- What it does: carries both bearings of a hollow drive shaft inside the cast neck of a robot wrist.
- Datum: the gear apex ahead of it, distances rearward.
- Bearings, 30 × 55 × 13 mm: from 60 to 73 and from 217 to 230. The shaft between them is 35 mm across.
- The neck has a machined 78 mm bore from 180 to 218 mm. Ahead of that it is rough cast, 82 mm.
- At 218 mm the neck has a step facing rearward, in a 100 mm recess, with four M5 threads on an 89 mm circle.
- A drive's spigot, with a 56 mm hole for the shaft, closes that recess at 230 mm.
- The overhung gear puts 2.2 kN across the front bearing, and the gears' mesh depends on it staying put.
- Oil all round. 200 needed yearly.

Two bearing seats 157 mm apart have to line up, and boring them deep inside a casting would be hard to do and to measure. So they go in a separate sleeve of C45 hollow bar, where both 54.98 mm seats are ground in line.

Only the stretch from 180 to 218 mm fits the neck, at 78.03 mm for a light press. Ahead of it the sleeve is 70 mm and stands free, 6 mm clear of the rough wall.

That nose is a cantilever. With a 50 mm bore, 2.2 kN at the front bearing bends it by about 6 µm, at 10 MPa. The bore also forms the shoulders for both outer rings.

A flange 99 mm across and 6 mm thick lands on the step and takes four M5 screws. Their 5 mm heads end 1 mm short of the drive's spigot.

The sleeve's own rear end stops 0.5 mm short of the spigot, at 229.5 mm. With both at 230 mm there would be no gap, and a sleeve a few hundredths too long would hold the drive off its seat. The rear bearing stands 0.5 mm out of the sleeve, just up to the spigot's face at 230 mm, where the 56 mm hole clears its 55 mm ring.

The model, in CadQuery:

```python
"""Neck sleeve."""

import cadquery as cq

LEAD_IN = 0.5
CLEAR = {5: 5.5}
A4_SPIGOT = 100
SPIGOT_H = 5
A4_FACE = -235
NECK_BORE = 78
NECK_SEAT = 55
NECK_FLANGE = (17, 6)  # depth of the neck sleeve's flange, and its thickness
NECK_SCREW, NECK_PCD = 5, 89
NECK_GAP = 0.5  # from the sleeve's rear end to the drive's spigot; the rear bearing stands out by as much
BEARINGS = {"6006": (30, 55, 13)}
TIGHT = 0.02
SEAT_D = {name: outer - TIGHT for name, (_, outer, _) in BEARINGS.items()}

NECK_FRONT, NECK_REAR = 60, -A4_FACE - SPIGOT_H
NECK_SHOULDER = -A4_FACE - NECK_FLANGE[0]
NECK_SCREW_SEAT = NECK_SHOULDER + NECK_FLANGE[1]
NECK_END = NECK_REAR - NECK_GAP

body_r = 70 / 2
bore_r = 50 / 2
fit_r = (NECK_BORE + 0.03) / 2
flange_r = (A4_SPIGOT - 1) / 2
seat_r = SEAT_D["6006"] / 2

# The half section of a turned piece, its ends chamfered
profile = [
    (body_r - LEAD_IN, NECK_FRONT),
    (body_r, NECK_FRONT + LEAD_IN),
    (body_r, -A4_FACE - NECK_SEAT),
    (fit_r, -A4_FACE - NECK_SEAT),
    (fit_r, NECK_SHOULDER),
    (flange_r, NECK_SHOULDER),
    (flange_r, NECK_SCREW_SEAT),
    (body_r, NECK_SCREW_SEAT),
    (body_r, NECK_END - LEAD_IN),
    (body_r - LEAD_IN, NECK_END),
    (seat_r + LEAD_IN, NECK_END),
    (seat_r, NECK_END - LEAD_IN),
    (seat_r, NECK_REAR - 13),
    (bore_r, NECK_REAR - 13),
    (bore_r, NECK_FRONT + 13),
    (seat_r, NECK_FRONT + 13),
    (seat_r, NECK_FRONT + LEAD_IN),
    (seat_r + LEAD_IN, NECK_FRONT),
]

sleeve = cq.Workplane("XZ").polyline(profile).close().revolve(360, (0, 0, 0), (0, 1, 0))

screw_holes = (
    cq.Workplane("XY", origin=(0, 0, NECK_SCREW_SEAT))
    .polarArray(NECK_PCD / 2, 45, 360, 4)
    .circle(CLEAR[NECK_SCREW] / 2)
    .extrude(-NECK_FLANGE[1])
)

result = sleeve.cut(screw_holes)
```
